A touch screen of 0.43 kg stands on a field robot's roof and tilts by hand. We need its stand.

Datum: the roof's top on its centre line, level with the rear pair of fixing screws; x is forward. M4 threads lie under the roof at x = 0 and 24, y = ±75. The roof ends at x = 43.

The screen's two lugs have outer faces 170.4 mm apart, each with two M4 threads and a 0.8 mm nylon washer at both of them. The upper thread is the pivot, at x = 20, 61 mm above the roof. The lower one is 24 mm from it, and straight below it when the screen lies 34° from level. The tilt must run from 24° to 74°, stop there by itself, and stay where it's put.

People lean on the screen with up to 50 N, also sideways. Bought corner blocks with two M3 threads are at hand. They measure 10 x 14 x 8 mm, with one thread in each of two adjoining faces: 9 mm from their common corner in the face 14 mm long, and 5.5 mm from it in the one 10 mm long. Quantity: one.

Two cheeks must squeeze the lugs, so I bend them up from one sheet of 1.5 mm 5052. The stand is 175 mm wide, which leaves 172 mm inside: lugs and washers fit without play, and the screws press them together for friction.

Each cheek has a 4.3 mm hole for the pivot and an arc slot of 24 mm radius for the lower screw. The slot spans 50°, and its ends are the stops at 24° and 74°. The lower screw also clamps well away from the pivot, which holds better than a pivot screw alone.

Cheeks of thin sheet would sway under a sideways push. A front wall 51 mm high is therefore bent up too, and holes for M3 screws, 26 mm above the roof, join it to both cheeks through the corner blocks. That makes a stiff box corner without welding.

For one piece, laser and press brake need no tooling. Tumbling breaks the edges before powder coating.

CAD program (FreeCAD, mm):

```python
"""Screen stand. z = 0 is the roof's top. x = 0 lies 122 mm behind the brief's datum, so the rear fixing screws are at x = 122."""

import math

import FreeCAD as App
import Part
from FreeCAD import Vector

CLEAR = {2.5: 2.9, 3: 3.4, 4: 4.5, 5: 5.5}
SHEET = 1.5
SHEET_R = 1.5
TRAY_GAP = 0.7
TRAY_RELIEF = 2
ROOF_TOP = 397
ROOF_SCREW_Y = 75
RETURN_HOLES_X = (-146, -122, 0, 122, 146)
SCREEN_AT, SCREEN_TILT, SCREEN_RANGE = (123, 0, 512), 34, (-10, 40)
SCREEN_PIVOT = (46, -34)
CLAMP_RADIUS = 24
STAND_X, STAND_W, STAND_FRONT, STAND_BACK, STAND_EAR_R, STAND_SLOT = (110, 162), 175, 51, 34, 11, 4.3
STAND_BLOCK_HOLES = (5.5, 9)
STAND_BLOCK_Z = 26
SCREEN = App.Placement(Vector(*SCREEN_AT), App.Rotation(Vector(0, 1, 0), SCREEN_TILT))
PIVOT = SCREEN.multVec(Vector(SCREEN_PIVOT[0], 0, SCREEN_PIVOT[1]))
X, Y, Z = Vector(1, 0, 0), Vector(0, 1, 0), Vector(0, 0, 1)
SIDES = (-1, 1)


def block(x, y, z):
    """A box between the given limits."""
    return Part.makeBox(abs(x[1] - x[0]), abs(y[1] - y[0]), abs(z[1] - z[0]), Vector(min(x), min(y), min(z)))


def rods(d, starts, way, length):
    """Cylinders that run one way from their starts."""
    return [Part.makeCylinder(d / 2, length, Vector(*start), way) for start in starts]


def folded(outer, inner, along):
    """Bent sheet between the lines of its outer and inner faces."""
    sheet = Part.Face(Part.makePolygon(outer + inner[::-1] + outer[:1])).extrude(along)
    for corners, radius in ((outer[1:-1], SHEET_R + SHEET), (inner[1:-1], SHEET_R)):
        middles = [corner + along * 0.5 for corner in corners]
        bends = [e for e in sheet.Edges if any((e.CenterOfMass - m).Length < 1e-3 for m in middles)]
        sheet = sheet.makeFillet(radius, bends)
    return sheet


def span(size, middle=0):
    return middle - size / 2, middle + size / 2


def polar(centre, radius, angle):
    """A point around a centre in the XZ plane, with the angle from x towards z."""
    a = math.radians(angle)
    return centre + Vector(radius * math.cos(a), 0, radius * math.sin(a))


def arc_slot(centre, radius, start, end, width):
    """Outline of a round-ended slot along an arc in the XZ plane."""
    r, middle = width / 2, (start + end) / 2
    far, near = radius + r, radius - r
    arcs = [
        Part.Arc(polar(centre, far, start), polar(centre, far, middle), polar(centre, far, end)),
        Part.Arc(polar(centre, far, end), polar(polar(centre, radius, end), r, end + 90), polar(centre, near, end)),
        Part.Arc(polar(centre, near, end), polar(centre, near, middle), polar(centre, near, start)),
        Part.Arc(polar(centre, near, start), polar(polar(centre, radius, start), r, start - 90), polar(centre, far, start)),
    ]
    return Part.Wire([arc.toShape() for arc in arcs])


def stand_cheek():
    """A cheek of the screen stand above its bend, as x and height over the roof."""
    pivot, bend = Vector(PIVOT.x, 0, PIVOT.z - ROOF_TOP), SHEET + SHEET_R
    front = STAND_X[1] - SHEET - TRAY_GAP
    root = STAND_X[1] - bend - TRAY_RELIEF
    ear = [polar(pivot, STAND_EAR_R, angle) for angle in (20, 80, 140)]
    corners = [(STAND_X[0], STAND_BACK), (STAND_X[0], bend), (root, bend), (root, bend + TRAY_RELIEF), (front, bend + TRAY_RELIEF), (front, STAND_FRONT)]
    edge = Part.makePolygon([ear[2]] + [Vector(x, 0, z) for x, z in corners] + [ear[0]])
    cheek = Part.Face(Part.Wire([Part.Arc(*ear).toShape()] + edge.Edges)).extrude(Y * SHEET)
    swing = arc_slot(pivot, CLAMP_RADIUS, -90 - SCREEN_RANGE[1], -90 - SCREEN_RANGE[0], STAND_SLOT)
    cuts = [Part.Face(swing).extrude(Y * SHEET)]
    cuts += rods(STAND_SLOT, [pivot], Y, SHEET)
    cuts += rods(CLEAR[3], [(STAND_X[1] - SHEET - STAND_BLOCK_HOLES[0], 0, STAND_BLOCK_Z)], Y, SHEET)
    return cheek.cut(cuts)


y, bend = STAND_W / 2, SHEET + SHEET_R
above = bend + TRAY_RELIEF
root = STAND_X[1] - above

base = folded(
    [Vector(STAND_X[0], *p) for p in ((-y, above), (-y, 0), (y, 0), (y, above))],
    [Vector(STAND_X[0], *p) for p in ((SHEET - y, above), (SHEET - y, SHEET), (y - SHEET, SHEET), (y - SHEET, above))],
    X * (root - STAND_X[0]),
)
front = folded(
    [Vector(x, above - y, z) for x, z in ((STAND_X[0], 0), (STAND_X[1], 0), (STAND_X[1], STAND_FRONT))],
    [Vector(x, above - y, z) for x, z in ((STAND_X[0], SHEET), (STAND_X[1] - SHEET, SHEET), (STAND_X[1] - SHEET, STAND_FRONT))],
    Y * (STAND_W - 2 * above),
)
panel = block((STAND_X[1] - SHEET, STAND_X[1]), span(STAND_W), (above, STAND_FRONT))
cheeks = [stand_cheek().translated(Vector(0, start, 0)) for start in (-y, y - SHEET)]
stand = base.multiFuse([front, panel] + cheeks).removeSplitter()

holes = rods(CLEAR[4], [(x, s * ROOF_SCREW_Y, 0) for x in RETURN_HOLES_X[3:] for s in SIDES], Z, SHEET)
holes += rods(CLEAR[3], [(STAND_X[1], s * (y - SHEET - STAND_BLOCK_HOLES[1]), STAND_BLOCK_Z) for s in SIDES], X * -1, SHEET)

result = stand.cut(holes).removeSplitter()
Part.show(result)
```
